Three button cells lie in a row in a toy, and one identical spring contact at each end has to take the current. That is 400,000 contacts a year.

Take the end wall of the pocket as zero depth and the cells' axis as zero height. The pocket is 12 mm wide, with a round roof of 6 mm radius about that axis. It is open at the bottom, and the cells are pushed up from there, so nothing may catch their edges. The face of the last cell stands 1.15 mm from the wall with full-size cells, and 1.75 mm with the thinnest.

At the top of the end wall, from 5.8 mm height, a notch 2.2 mm wide leads out over the 1.2 mm wall. It is open at the top and reaches 0.2 mm into the roof of the pocket, which leaves a slit there. The contact is to be held there, and a thin wire is soldered to it outside.

Press on the cells with 0.5 to 1 N. Currents stay under 0.15 A.

The contact must be spring, conductor and solder tag in one, so it is stamped from 0.15 mm phosphor bronze of spring temper and nickel plated.

A flat frame, 6.6 mm wide, lies on the end wall, with its upper corners cut to fit under the round roof. A 3 mm blade is cut out of its middle and bent forward. It is rooted at the bottom, near the opening, so a cell going in meets a ramp and not an edge. The blade touches the cell 2.6 mm above the axis, and its toe turns back toward the wall to stop it being crushed flat.

With full-size cells, the crest touches at 1.15 mm from the wall. It is formed 1.6 mm further out, so thin cells are pressed too. Blade and frame sides spring together, 3 and 2.8 mm wide and 6.1 mm long, at an estimated 0.59 N/mm. They spring 1 mm on the thinnest cells and 1.6 mm on full-size ones, which makes 0.6 to 0.95 N and needs a test. A 0.2 mm strip, formed 1.2 mm further out, would have 1.4 N/mm and press full-size cells with 1.7 N, 0.7 N too much. Full-size cells bend the thin strip to about 550 MPa, so a softer temper could stay bent. The model shows the blade as full-size cells press it, not as formed; the 1.6 mm stands there only as a figure for the forming tool.

A 2 mm tag goes up through the notch and is folded out over the wall, which locks the contact. A 0.8 mm hole in it takes the wire.

CAD program (FreeCAD, mm):

```python
"""Cell contact, drawn as full-size cells press it; the free blade is formed further out."""

import math
import FreeCAD as App
import Part
from FreeCAD import Vector


def step(start, length, angle):
    """The place that lies a length from start, in the direction of an angle."""
    return (start[0] + length * math.cos(math.radians(angle)), start[1] + length * math.sin(math.radians(angle)))


def heading(a, b):
    return math.degrees(math.atan2(b[1] - a[1], b[0] - a[0]))


CELL_LENGTH = 5.4
CELLS = 3
POCKET_LENGTH = 18.5
STRIP, TAG_WIDTH = 0.15, 2  # contacts, of spring temper
FRAME_WIDTH, FRAME_FOOT, FRAME_SIDE, FRAME_TOP, BLADE_WIDTH, BLADE_SLOT = 6.6, -4.5, 4.7, 5.55, 3, 0.4
BLADE_ROOT, BLADE_CREST, BLADE_TOE, BLADE_TOE_ANGLE, BEND_R = -3.4, 2.7, 1.3, 45, 0.4
# the free blade is formed 1.6 further out; a figure for the forming tool, not drawn
TAG_FOLD, TAG_LENGTH, TAG_HOLE_X, TAG_HOLE_D = 6.1, 2.8, 2, 0.8  # the tag goes up through the roof, and is then folded out over the wall
BLADE_FOOT = BLADE_ROOT - 0.1  # where the slots beside the blade end


def blade_path():
    """The middle of the strip: foot of the frame, root of the blade, the crest that touches the cell, and the toe that stops it on the wall."""
    reach = (POCKET_LENGTH - CELLS * CELL_LENGTH) / 2
    root, crest = (STRIP / 2, BLADE_ROOT), (reach - STRIP / 4, BLADE_CREST)
    return (STRIP / 2, FRAME_FOOT), root, crest, step(crest, BLADE_TOE, heading(root, crest) + BLADE_TOE_ANGLE)


def bent_strip(path, width):
    """A strip whose middle follows a path of (x, z) points, with rounded bends, centred on y = 0."""
    points = [Vector(x, -width / 2, z) for x, z in path]
    ways = [(b - a).normalize() for a, b in zip(points, points[1:])]
    normals = [way.cross(Vector(0, 1, 0)) for way in ways]
    radius = BEND_R + STRIP / 2
    sides, starts, ends = [], [], []
    for offset in (-STRIP / 2, STRIP / 2):
        edges = []
        last = points[0] + normals[0] * offset
        starts.append(last)
        for i, corner in enumerate(points[1:-1]):
            inward = (ways[i + 1] - ways[i]).normalize()
            side = 1 if inward.dot(normals[i]) > 0 else -1
            centre = corner + inward * (radius / abs(inward.dot(normals[i])))
            r = radius - side * offset
            bend_start = centre - normals[i] * (side * r)
            bend_end = centre - normals[i + 1] * (side * r)
            edges.append(Part.LineSegment(last, bend_start).toShape())
            edges.append(Part.Arc(bend_start, centre - inward * r, bend_end).toShape())
            last = bend_end
        end = points[-1] + normals[-1] * offset
        edges.append(Part.LineSegment(last, end).toShape())
        ends.append(end)
        sides.append(edges)
    start_edge = Part.LineSegment(*starts).toShape()
    end_edge = Part.LineSegment(*ends).toShape()
    profile = Part.Face(Part.Wire(sides[0] + [end_edge] + sides[1][::-1] + [start_edge]))
    return profile.extrude(Vector(0, width, 0))


WINDOW_TOP = round(BLADE_ROOT + math.dist(*blade_path()[1:3]) + BLADE_TOE + BLADE_SLOT, 1)
TAG_STRETCH = (BEND_R + STRIP / 2) * math.pi / 2 - 2 * BEND_R  # what the fold adds to the flat tag
FRAME_EDGE = [(FRAME_WIDTH / 2, FRAME_FOOT), (FRAME_WIDTH / 2, FRAME_SIDE), (TAG_WIDTH, FRAME_TOP), (TAG_WIDTH / 2, FRAME_TOP)]  # as (y, z)
folded = True

outline = [Vector(0, y, z) for y, z in FRAME_EDGE + [(-y, z) for y, z in FRAME_EDGE[::-1]]]
frame = Part.Face(Part.makePolygon(outline + outline[:1])).extrude(Vector(STRIP, 0, 0))
window_width = BLADE_WIDTH + 2 * BLADE_SLOT
window = Part.makeBox(STRIP + 2, window_width, WINDOW_TOP - BLADE_FOOT, Vector(-1, -window_width / 2, BLADE_FOOT))
frame = frame.cut(window)

blade = bent_strip(blade_path(), BLADE_WIDTH)

if folded:
    tag_path = [(STRIP / 2, FRAME_TOP), (STRIP / 2, TAG_FOLD + STRIP / 2), (-TAG_LENGTH, TAG_FOLD + STRIP / 2)]
    hole = Part.makeCylinder(TAG_HOLE_D / 2, 1, Vector(-TAG_HOLE_X, 0, TAG_FOLD - 0.5))
else:
    tag_path = [(STRIP / 2, FRAME_TOP), (STRIP / 2, TAG_FOLD + TAG_STRETCH + TAG_LENGTH)]
    hole = Part.makeCylinder(TAG_HOLE_D / 2, 1, Vector(-0.5, 0, TAG_FOLD + TAG_STRETCH + TAG_HOLE_X), Vector(1, 0, 0))
tag = bent_strip(tag_path, TAG_WIDTH)

result = frame.fuse(blade).fuse(tag).removeSplitter().cut(hole)
Part.show(result)
```
